A column stands on a 4 mm sheet deck and is held by eight M10 x 25 bolts, put in from above. Nobody can reach a loose nut below once the stand is built. This part receives one bolt under the deck.

Datum: the bolt's axis, at the deck's underside.
- The bolt passes a 10 mm column foot and the deck, and so reaches 11 mm below the datum.
- A steel box tube runs past under the deck, its flank 22 mm from the axis. The part should bear on it as well as on the deck.
- The bolt's working pull is up to 0.4 kN, on top of its tightening.
- There is free room on the other three sides, and 141 mm below the deck before anything shows.

400 a year.

Four millimetres of deck is too little thread for an M10, so the pad is there to add depth. It is 12 mm S235 plate, tapped M10 right through, which uses all 11 mm that the bolt offers.

The pad is 44 mm square with the thread in its middle. That puts any edge 22 mm from the axis, just touching the tube's flank, so it can be welded to both tube and deck and can be turned any way round. The bolt's pull then goes into the tube and does not bend the sheet.

It is laser-cut with 6 mm corners and tapped in a jig. A weld nut would be cheaper, but it would hang on the deck alone.

The model, in build123d:

```python
"""Bolt pad. The origin is on the bolt's axis, at the pad's lower face; the deck's underside lies at z = 12."""

import math
from collections import namedtuple
from build123d import *

BOLT_PAD = 44
BOLT_PAD_T = 12
PITCH = {3: 0.5, 4: 0.7, 5: 0.8, 6: 1.0, 8: 1.25, 10: 1.5, 12: 1.75}
CLEAR = {3: 3.4, 4: 4.5, 5: 5.5, 6: 6.6, 8: 9, 10: 11}
REAM_LEAD_IN = 0.3
Z = Vector(0, 0, 1)


def spot(at, up=Z, x=None):
    return Plane(origin=at, z_dir=up, x_dir=x).location


def outline(points, radius=0):
    """A polygon as a face; a third number on a point is that corner's own radius."""
    face = Face(Wire.make_polygon([p[:2] for p in points]))
    face = face if face.normal_at().Z > 0 else -face
    for p in points:
        if r := (p[2] if len(p) > 2 else radius):
            face = face.fillet_2d(r, [min(face.vertices(), key=lambda v: (Vector(v) - Vector(p[:2])).length)])
    return face


def panel(x0, x1, y0, y1, radius=0):
    return outline([(x0, y0), (x1, y0), (x1, y1), (x0, y1)], radius)


def section(outside, inside=None):
    """The half section of a round piece, to be revolved about Z."""
    inside = inside or [(0, outside[0][1]), (0, outside[-1][1])]
    return Face(Wire.make_polygon([(r, 0, z) for r, z in [*outside, *inside[::-1]]]))


Bore = namedtuple("Bore", "at along d depth kind blind", defaults=("drill", False))  # kind: drill, ream, tap or sink (for a countersunk screw of size d)


def tapped(at, along, d, depth, blind=True):
    return Bore(Vector(at), Vector(along), d, depth, "tap", blind)


def drill_depth(bore):
    """How deep the drill's full diameter goes."""
    return bore.depth + (0 if not bore.blind else 2 * PITCH[bore.d] if bore.kind == "tap" else 1 if bore.kind == "ream" else 0)


def drill(bores):
    """Cuts these holes in the open part."""
    cuts = []
    for b in bores:
        r, deep = b.d / 2, drill_depth(b)
        core = {"tap": r - PITCH.get(b.d, 0) / 2, "ream": r - 0.03}.get(b.kind, r)
        line = [(r, -1), (r, b.depth)]
        if b.kind == "sink":  # ISO 10642
            head, r = 1.12 * b.d, CLEAR[b.d] / 2
            line = [(head, -1), (head, 0), (r, head - r), (r, b.depth)]
        if b.kind == "ream":
            line = [(r + REAM_LEAD_IN, -1), (r + REAM_LEAD_IN, 0), (r, REAM_LEAD_IN), (r, b.depth)]
        if deep > b.depth:
            line += [(core, b.depth), (core, deep)]
        cuts.append(spot(b.at, b.along) * Solid.revolve(section(line, [(0, -1), (0, deep + 0.6 * core * b.blind)]), 360, Axis.Z))
    add(cuts, mode=Mode.SUBTRACT)


Sheet = namedtuple("Sheet", "flat t bends base place bores", defaults=((), (0, 0), Plane.XY, ()))
K_FACTOR = 0.38


def allowance(t, angle=90):
    return math.radians(abs(angle)) * t * (1 + K_FACTOR)


def fold(sheet):
    """Adds the sheet to the open part: its flat panels, and a curved strip for each bend."""
    t, zones = sheet.t, []
    for a, b, angle in sheet.bends:
        a, b = Vector(a), Vector(b)
        across = (b - a).normalized().cross(Z) * allowance(t, angle) / 2
        zones.append((Face(Wire.make_polygon([a - across, b - across, b + across, a + across])), across, angle))
    flat = sheet.flat.faces()[0]
    panels = (flat - [zone for zone, _, _ in zones]).faces() if zones else [flat]
    under = lambda point: next(k for k, face in enumerate(panels) if face.is_inside(point))
    places, solids = {under(sheet.base) if zones else 0: sheet.place.location}, []
    strips = [(strip, across, angle) for zone, across, angle in zones for strip in (flat & zone).faces()]
    while strips:
        strip, across, angle = strips.pop(0)
        mid = strip.center()
        across = across if under(mid - across * 1.01) in places else -across
        if (parent := under(mid - across * 1.01)) not in places:
            strips.append((strip, across, angle))
            continue
        along = across.normalized().cross(Z) * math.copysign(1, angle)
        centre = mid - across + Z * (2 * t if angle > 0 else -t)
        ends = [mid - across + along * (side * strip.area / across.length / 4) for side in (-1, 1)]
        start = Face(Wire.make_polygon([*ends, ends[1] + Z * t, ends[0] + Z * t]))
        solids.append(places[parent] * Solid.revolve(start, abs(angle), Axis(centre, along)))
        places[under(mid + across * 1.01)] = places[parent] * Pos(centre) * Location((0, 0, 0), tuple(along), abs(angle)) * Pos(-centre - across * 2)
    add(solids + [places[k] * Solid.extrude(face, Z * t) for k, face in enumerate(panels)])
    if sheet.bores:
        drill(sheet.bores)


def sheet_bolt_pad():
    return Sheet(panel(-BOLT_PAD / 2, BOLT_PAD / 2, -BOLT_PAD / 2, BOLT_PAD / 2, 6), BOLT_PAD_T, bores=[tapped((0, 0, 0), Z, 10, BOLT_PAD_T, False)])


sheet = sheet_bolt_pad()

with BuildPart() as piece:
    fold(sheet)

result = piece.part
```
